300 a year, for the index, middle and ring fingers of a hand exoskeleton. The piece sits on the back of the finger and passes a cord's pull into a fabric sling.

Datum: the finger's axis at the sling's knuckle-side edge. The finger's radius is 9.5 mm. The sling is 50 mm long, of 1 mm elastic cloth; its two tails come together on the back of the finger and are to be sewn to this piece, and they can be cut to suit it.

A 1 mm cord ties on further out. It pulls up to 25 N, leaning 23° (middle finger) to 33° (ring finger) toward the fingertip when the finger is straight and 64° to 68° toward the knuckle when it is bent 75°. The therapist wants a choice of lever for stiff fingers. Neighbouring fingers are 21.5 mm apart, so adjacent pieces must pass each other.

The cord pulls at one point, but the sling needs holding along its 50 mm. So the piece is a V in side view: a fork of two prongs along the finger, and a keel that rises from it at 15° and takes the cord.

The tails pass between the prongs into a slit 2.2 mm wide, room for two layers of cloth. Eight 2 mm holes at 5 mm pitch let them be saddle-stitched through both 3 mm cheeks, and the thread lies in a groove 1.2 mm deep, out of the way of rubbing.

Three 2.5 mm eyes stand 19, 28 and 39 mm along the 45 mm keel; the further out, the longer the lever on a straight finger.

At 8.2 mm wide it passes its neighbours. The prongs' tips run 4 mm past the sling and turn 2.2 mm toward the finger. It is PLA, printed on its side so that the beads run along the prongs. The upper prong and cheek then lie over the open slit, so the slit is printed with support, which is pulled out before sewing.

The heel reaches 7 mm behind the sling, over bare skin. With the finger bent, 23 of the cord's 25 N run along the finger and tip the heel down until it touches; about the sling's far end it then presses, with the cord in the outer eye, with (23 × 38 − 9 × 22) / 55 = 12 N. A square corner would dig in there, so the heel's corner next to the finger is rounded to 3 mm, and 2 mm of felt is glued over it and under the heel.

The part in FreeCAD (millimetres):

```python
"""Finger stiffener.

x runs from the datum toward the fingertip, and the back of the finger faces -z, so the piece lies below the finger. The cuff is the sling.
"""

import FreeCAD as App
import Part
from FreeCAD import Vector
from math import cos, radians, sin

LEAD_IN = 0.5
CLOTH_T = 1
FINGER_R = 9.5
FINGER_CUFF = (50, FINGER_R, 19.5, 45)
PRONG_W, PRONG_T, HEEL, SLIT = 3, 5, 7, 2 * CLOTH_T + 0.2
PRONG_CORNER, PRONG_NOSE = 1.5, (4, 2.2)  # how far each prong runs on past the cuff, and how far its tip turns up
HEEL_CORNER = 3  # next to the finger; 2 mm of felt is glued over it and under the heel
KEEL_SIDE = PRONG_W + SLIT / 2
KEEL_GAP, KEEL_ANGLE, KEEL_H, SLIT_DEPTH, TAIL_SHORT = 6, 15, 13.5, 8.2, 6
SEAM_AT, SEAM_W, SEAM_DEPTH, STITCH_D, STITCH_PITCH, STITCH_FIRST = 3.2, 3, 1.2, 2, 5, 6
EYE_D, EYE_AT = 2.5, 10.5
FINGER_EYES = (19, 28, 39)


def on_keel(cuff, along, deep):
    """A point of the keel's side view, measured from the root of its inner edge."""
    a = radians(KEEL_ANGLE)
    return (along * cos(a) - deep * sin(a), -(cuff[2] + PRONG_T + KEEL_GAP + along * sin(a) + deep * cos(a)))


def stitches(cuff):
    """Where the stitch holes lie along the keel."""
    return range(STITCH_FIRST, cuff[0] - TAIL_SHORT - 1, STITCH_PITCH)


def plate(points, half):
    """A plate with the given side view, reaching half to each side of y = 0."""
    outline = Part.makePolygon([Vector(x, -half, z) for x, z in points + points[:1]])
    return Part.Face(outline).extrude(Vector(0, 2 * half, 0))


def groove(cuff, first, last, y):
    """A round-ended bar along the seam, SEAM_DEPTH to each side of y."""
    def point(along, deep):
        x, z = on_keel(cuff, along, deep)
        return Vector(x, y - SEAM_DEPTH, z)

    r = SEAM_W / 2
    a, b = point(first, SEAM_AT - r), point(last, SEAM_AT - r)
    c, d = point(last, SEAM_AT + r), point(first, SEAM_AT + r)
    outline = Part.Wire([
        Part.LineSegment(a, b).toShape(),
        Part.Arc(b, point(last + r, SEAM_AT), c).toShape(),
        Part.LineSegment(c, d).toShape(),
        Part.Arc(d, point(first - r, SEAM_AT), a).toShape(),
    ])
    return Part.Face(outline).extrude(Vector(0, 2 * SEAM_DEPTH, 0))


def hole(cuff, along, deep, diameter):
    """A pin across the whole keel."""
    x, z = on_keel(cuff, along, deep)
    return Part.makeCylinder(diameter / 2, 2 * KEEL_SIDE, Vector(x, -KEEL_SIDE, z), Vector(0, 1, 0))


cuff = FINGER_CUFF
eyes = FINGER_EYES

width, _, stand, keel_l = cuff
back = on_keel(cuff, (KEEL_H * sin(radians(KEEL_ANGLE)) - HEEL) / cos(radians(KEEL_ANGLE)), KEEL_H)
seam, (nose, rise) = stitches(cuff), PRONG_NOSE

body = plate([(-HEEL, -stand), back, on_keel(cuff, keel_l, KEEL_H), on_keel(cuff, keel_l, 0), on_keel(cuff, 0, 0),
              (0, -stand - PRONG_T), (width, -stand - PRONG_T), (width + nose, rise - stand - PRONG_T),
              (width + nose, rise - stand), (width, -stand)], KEEL_SIDE)
corners = [e for e in body.Edges if abs(e.CenterOfMass.y) < 0.01 and e.CenterOfMass.x > -1]
body = body.makeFillet(PRONG_CORNER, corners)
# the heel tips onto bare skin when the finger is bent
heel = [e for e in body.Edges if e.CenterOfMass.distanceToPoint(Vector(-HEEL, 0, -stand)) < 0.01]
body = body.makeFillet(HEEL_CORNER, heel)
rims = [e for e in body.Edges if abs(abs(e.CenterOfMass.y) - KEEL_SIDE) < 0.01]
body = body.makeChamfer(0.6, rims)

slit = plate([(-LEAD_IN, 0), (-LEAD_IN, on_keel(cuff, 1.5, SLIT_DEPTH)[1]),
              on_keel(cuff, keel_l + 10, SLIT_DEPTH), (keel_l + 15, 0)], SLIT / 2)
body = body.cut(slit)

# the cuff is saddle-stitched through both cheeks, and the thread lies sunk in a groove
for side in (1, -1):
    body = body.cut(groove(cuff, seam[0], seam[-1], side * KEEL_SIDE))
for along in seam:
    body = body.cut(hole(cuff, along, SEAM_AT, STITCH_D))
for along in eyes:
    body = body.cut(hole(cuff, along, EYE_AT, EYE_D))

result = body
Part.show(result)
```
